Eight times on every toy dog, a small cover closes one side of a knee; that makes 160,000 a year. It goes into a round hole 11 mm across, at whose floor a screw hole opens. Measured up from that floor, a ring with an 11 mm hole ends in a ledge at 1.8 mm, and from there widens to 15 mm and rises to 3.1 mm. In half of the places the ring is a loose coloured piece, and the cover has to keep it in. Children will pick at the edge.

A fingernail finds any edge that stands up, so the rim has to lie below the ring. The cap is a shallow dome, 14.8 mm across, whose edge ends 0.5 mm under the ring's top. Its crown rises 1.6 mm above the ring.

The dome's flat underside rests on the 2 mm wide ledge, and that is what traps the loose ring. A 10.8 mm plug below it goes into the hole and is bonded there. It stops 0.1 mm short of the floor, so the cap always seats on the ledge and not on the bottom.

I mould it in white ABS, which bonds well to a leg of the same plastic. The underside is hollowed to leave walls of 1.3 to 1.4 mm, because a solid plug would sink in the middle of the dome. At this volume one shape for all knees is worth having, and being round, it goes in at any angle.

The model, in build123d:

```python
"""Knee cap. z = 0 is the leg's mid-plane, and z points out of the hole, whose floor lies at z = 7.6."""

from build123d import *

THIN_WALL = 1.4
PLAY = 0.1
KNEE_RING_ID = 15
KNEE_RING_TOP = 10.7
KNEE_LEDGE_Z = 9.4
CAP_TOP, CAP_SPIGOT_D, CAP_SPIGOT_Z = 12.3, 11, 7.6


def bore(d, z0, z1):
    return Solid.make_cylinder(d / 2, abs(z1 - z0), Plane.XY.offset(min(z0, z1)))


def dome(d, z0, z1, apex):
    """A disc from z0 to z1 that is crowned to the apex."""
    with BuildPart() as solid:
        with BuildSketch(Plane.XZ):
            with BuildLine():
                TangentArc((0, apex), (d / 2, z1), tangent=(1, 0))
                Polyline((d / 2, z1), (d / 2, z0), (0, z0), (0, apex))
            make_face()
        revolve(axis=Axis.Z)
    return solid.part


with BuildPart() as cap:
    add([dome(KNEE_RING_ID - 2 * PLAY, KNEE_LEDGE_Z, KNEE_RING_TOP - 0.5, CAP_TOP), bore(CAP_SPIGOT_D - 2 * PLAY, CAP_SPIGOT_Z + PLAY, KNEE_LEDGE_Z)])
    add(dome(CAP_SPIGOT_D - 2 * THIN_WALL, CAP_SPIGOT_Z, CAP_TOP - THIN_WALL - 0.6, CAP_TOP - THIN_WALL), mode=Mode.SUBTRACT)

result = cap.part
```
